The turret joins the waist of a small six-axis arm to its shoulder. Heights count from the arm's foot; x is forward and y left of the waist axis.

- Base: its top face is at 199. The waist reducer's flange, 110 across with twelve M4 on 102, seats at 226, facing down.
- Shoulder axis: along y, at x 88, height 330. An equal reducer seats at y −27 from the right; a 50 × 65 × 7 bearing opens at y +56.
- Each reducer's input runs in a 35 × 47 × 7 bearing behind its seat.
- The lower arm's plates swing past at y ±58.
- Ten leads rise through a 26 mm sleeve on the waist axis and leave by the left bearing. The sleeve's 43 mm flange, with three ears, sits behind the waist bearing.

Both joints peak at 178 N m. The waist turns ±170° and must then meet an M8 cap screw standing on the base, 95 behind the axis. Indoors; 100 a year.

Two reducer seats at right angles, with a cable way between them, call for a hollow body. At 100 a year I sand-cast it in A356, on its side over one core. The core forms the way from the waist through the neck into the barrel. Held at the waist alone, about 1.2 litres of sand would hang from a neck 36 mm thick in the waist's bulkhead, and its far end could lift in the melt and thin the walls. So the barrel's left wall has a 57 mm cored hole on the shoulder axis, which holds that end and lets the sand out. The casting lies with this side up, so that the core's end bears against the top of the mould. The 61 mm bore behind the left bearing then cleans the hole up, with 2 mm a side.

The neck is 92 mm wide with 5.5 mm side walls. The barrel is 120 mm across, which leaves about 4 mm round the 110 mm seat, and 112 mm long, so each arm plate passes with 2 mm to spare. Behind each seat stands a 9 mm bulkhead that takes the input bearing and the M4 threads. At 178 N m each of the twelve screws has to hold 178 / 0.051 / 12 = 290 N by friction.

All fits are milled from three sides: below, left and right. The underside is faced at 200, 1 mm clear of the base. A 16 mm wide lug on the front meets the stop screw just beyond 170°. Small notches take a setting key at each joint's zero. The outside is painted.

CAD program (CadQuery, mm):

```python
"""Turret."""

import cadquery as cq

SHOULDER_X, SHOULDER_Z = 88, 330
WALL, DRAFT, STOCK = 4.5, 1.5, 2
LEAD_IN = 0.5
BEARING_FIT, END_FLOAT = 0.02, 0.1  # a bearing's seat is N7, and so much deeper than the ring is wide
HOME_KEY, HOME_DEPTH = 4, 2  # at an axis's zero a setting key drops into a notch in each of its two links

FLANGE, LENGTH, OUTER_CIRCLE, SCREW = 110, 34, 102, 4
REDUCER_SCREWS = 12
BEARING_WIDTH, BULKHEAD = 7, 9
BEARINGS = {"6807": 47, "6810": 65}  # outside diameters
BASE_TOP = 199
WAIST_END = 192
WAIST_SEAT = WAIST_END + LENGTH
SLEEVE_EAR = 3
SLEEVE_RECESS = 3.5
DISC, DISC_BOTTOM, DISC_TOP, CONE_TOP = 170, BASE_TOP + 1, 232, 268
NECK_HALF = 46
NECK = [(-80, 212), (-74, 262), (-14, 306), (30, 300), (88, 330), (100, 285), (70, 256), (72, 212)]
NECK_ROOM = [(-72, 231), (-69, 259), (-13, 301), (31, 295), (86, 324), (94, 287), (62, 255), (60, 231)]
BARREL = 120
HUB_HALF = 56
CORED_HOLE = 57  # in the barrel's left wall; the bore behind the bearing cleans it up
LUG_TIP, LUG_HALF = 102, 8
LUG = [(70, 197), (LUG_TIP, 197), (LUG_TIP, 206), (81, 240), (70, 240)]
NECK_RIB, NECK_RIB_END = [(34, 250), (63, 237), (67, 247), (38, 260)], 57  # on the left side, under the shoulder
ARM_FOOT = 64
REDUCER_END = 61
SHOULDER = (SHOULDER_X, SHOULDER_Z)
SHOULDER_SEAT = LENGTH - REDUCER_END


def outline(points, radius):
    """A polygon with rounded corners."""
    return cq.Sketch().polygon([*points, points[0]]).vertices().fillet(radius)


def disc(diameter, at):
    return cq.Sketch().push([at]).circle(diameter / 2)


def drafted(sketch, start, end, edge=0, draft=DRAFT):
    """A sketch drawn along y from start to end, narrowing by the draft, with a radius on its far edge."""
    solid = cq.Workplane("XZ").placeSketch(sketch).extrude(abs(end - start), taper=draft)
    if edge:
        solid = solid.faces("<Y").edges().fillet(edge)
    if end > start:
        solid = solid.mirror("XZ")
    return solid.translate((0, start, 0))


def both_ways(sketch, half, edge=0, draft=DRAFT):
    """A sketch drawn to both sides of the parting at y = 0."""
    return drafted(sketch, 0, half, edge, draft).union(drafted(sketch, 0, -half, edge, draft))


def blend(body, solid, radius):
    """Adds a solid to the body, with a fillet where the two meet."""
    old = cq.Compound.makeCompound([*body.edges().vals(), *solid.edges().vals()])

    def is_new(edge):
        return old.distance(cq.Vertex.makeVertex(*edge.positionAt(0.5).toTuple())) > 1e-3

    return body.union(solid).edges().filter(is_new).fillet(radius)


def bored(workplane, start, *steps):
    """A stepped bore about the workplane's y axis; each step (diameter, end) has a lead-in."""
    points = [(0, start)]
    for diameter, end in steps:
        r = diameter / 2
        lead = LEAD_IN if end > start else -LEAD_IN
        points += [(r + LEAD_IN, start), (r, start + lead), (r, end)]
        start = end
    points.append((0, start))
    return workplane.polyline(points).close().revolve(360, (0, 0, 0), (0, 1, 0))


def turret_form():
    skirt = [(0, DISC_BOTTOM - STOCK), (DISC / 2, DISC_BOTTOM - STOCK), (DISC / 2, DISC_TOP), (40, CONE_TOP), (0, CONE_TOP)]
    profile = (
        cq.Sketch()
        .polygon([*skirt, skirt[0]])
        .vertices(cq.selectors.NearestToPointSelector((DISC / 2, DISC_TOP, 0)))
        .fillet(10)
    )
    body = cq.Workplane("XZ").placeSketch(profile).revolve(360, (0, 0, 0), (0, 1, 0))
    body = blend(body, both_ways(outline(NECK, 12), NECK_HALF, 8, 2), 4)

    # The barrel of a joint, which narrows both ways from the parting.
    r, half = BARREL / 2, HUB_HALF + STOCK
    hub = (
        cq.Workplane("YZ", origin=(SHOULDER_X, 0, SHOULDER_Z))
        .polyline([(-half, 0), (-half, 1.2 - r), (0, -r), (half, 1.2 - r), (half, 0)])
        .close()
        .revolve(360, (0, 0, 0), (1, 0, 0))
    )
    body = blend(body, hub, 6)
    return (
        body
        .union(both_ways(outline(LUG, 4), LUG_HALF, 2))
        .union(drafted(outline(NECK_RIB, 3), NECK_HALF - WALL - 2, NECK_RIB_END, 2, draft=2))
    )


def turret_room():
    """The cable way from the waist through the neck into the barrel"""
    wall, floor, seat = SHOULDER_SEAT + BULKHEAD, WAIST_SEAT + BULKHEAD, FLANGE / 2
    rim, low = DISC / 2 - 5, DISC_BOTTOM - 10
    neck = (
        drafted(outline(NECK_ROOM, 7), WALL + 1 - NECK_HALF, NECK_HALF - WALL - 1, draft=0)
        .faces("<Y or >Y").edges().fillet(6)
    )
    skirt = (
        cq.Workplane("XZ")
        .polyline([(0, low), (rim, low), (rim, DISC_TOP - 3), (38, CONE_TOP - 5), (0, CONE_TOP - 5)])
        .close()
        .revolve(360, (0, 0, 0), (0, 1, 0))
    )
    bulkhead = [
        (18, WAIST_SEAT - STOCK), (seat - STOCK, WAIST_SEAT - STOCK), (seat - STOCK, low + 7), (seat + 5, low + 7),
        (seat + 5, floor - 8), (rim + 1, floor - 10), (rim + 1, floor + 0.5), (28, floor + 0.5), (25, floor + 4), (18, floor + 4),
    ]
    profile = (
        cq.Sketch()
        .polygon([*bulkhead, bulkhead[0]])
        .vertices(cq.selectors.NearestToPointSelector((seat + 5, floor - 8, 0)))
        .chamfer(2)
    )
    return (
        neck
        .union(skirt)
        .cut(cq.Workplane("XZ").placeSketch(profile).revolve(360, (0, 0, 0), (0, 1, 0)))
        .cut(drafted(disc(BARREL - 1, SHOULDER), -HUB_HALF, wall, draft=0))
        .union(drafted(disc(BARREL - 11, SHOULDER), wall, HUB_HALF - BULKHEAD, 5))
        .union(drafted(disc(CORED_HOLE, SHOULDER), 30, HUB_HALF + STOCK + 1, draft=0))  # holds the core's far end
    )


def machine_waist(body):
    """The reducer's seat under the disc, with a bearing's seat and the recess for a cable sleeve's flange and its three ears."""
    outside = BEARINGS["6807"]
    shoulder = WAIST_SEAT + BEARING_WIDTH + END_FLOAT
    face = cq.Workplane("XY", origin=(9, 0, DISC_BOTTOM)).rect(DISC + 24, DISC + 4).extrude(-6)
    bore = bored(
        cq.Workplane("XZ"), DISC_BOTTOM,
        (FLANGE, WAIST_SEAT), (outside - BEARING_FIT, shoulder), (outside - 4, shoulder + SLEEVE_RECESS),
    )
    ears = (
        cq.Workplane("XY", origin=(0, 0, shoulder))
        .polarArray((outside - 4) / 2, 180, 360, 3)
        .circle((SLEEVE_EAR + 0.5) / 2)
        .extrude(SLEEVE_RECESS)
    )
    notch = (
        cq.Workplane("XY", origin=(0, -1 - DISC / 2, DISC_BOTTOM))
        .rect(HOME_KEY, 8)
        .extrude(HOME_DEPTH)
        .edges("|Z").fillet(1.5)
    )
    screws = (
        cq.Workplane("XY", origin=(0, 0, WAIST_SEAT))
        .polarArray(OUTER_CIRCLE / 2, 180 / REDUCER_SCREWS, 360, REDUCER_SCREWS)
        .circle(SCREW / 2)
        .extrude(BULKHEAD + 1)
    )
    return body.cut(face).cut(bore).cut(ears).cut(notch).cut(screws)


def machine_shoulder(body):
    """The reducer's seat in the barrel's right end, and a bearing's seat in each of its walls."""
    right, left = BEARINGS["6807"], BEARINGS["6810"]
    depth = BEARING_WIDTH + END_FLOAT
    axis = cq.Workplane("XY", origin=(SHOULDER_X, 0, SHOULDER_Z))
    face = (
        cq.Workplane("XZ", origin=(SHOULDER_X, -HUB_HALF, SHOULDER_Z))
        .rect(BARREL + 2, BARREL + 2)
        .extrude(STOCK + 1)
    )
    right_bore = bored(
        axis, -HUB_HALF,
        (FLANGE, SHOULDER_SEAT), (right - BEARING_FIT, SHOULDER_SEAT + depth), (right - 4, SHOULDER_SEAT + BULKHEAD + 1),
    )
    left_bore = bored(
        cq.Workplane("XY", origin=(SHOULDER_X, 0, SHOULDER_Z)), HUB_HALF,
        (left - BEARING_FIT, HUB_HALF - depth), (left - 4, HUB_HALF - BULKHEAD - 1),
    )
    screws = (
        cq.Workplane("XZ", origin=(SHOULDER_X, SHOULDER_SEAT, SHOULDER_Z))
        .polarArray(OUTER_CIRCLE / 2, 180 / REDUCER_SCREWS, 360, REDUCER_SCREWS)
        .circle(SCREW / 2)
        .extrude(-(BULKHEAD + 2))
    )
    start, end = SHOULDER_X + BARREL / 2 - 6, SHOULDER_X + ARM_FOOT + 3
    notch = (
        cq.Workplane("XZ", origin=((start + end) / 2, HUB_HALF, SHOULDER_Z))
        .rect(end - start, HOME_KEY)
        .extrude(HOME_DEPTH)
        .edges("|Y").fillet(1.5)
    )
    return (
        body
        .cut(face).cut(right_bore).cut(screws)
        .cut(face.mirror("XZ")).cut(left_bore).cut(notch)
    )


turret = turret_form().cut(turret_room())
turret = machine_waist(turret)
result = machine_shoulder(turret)
```
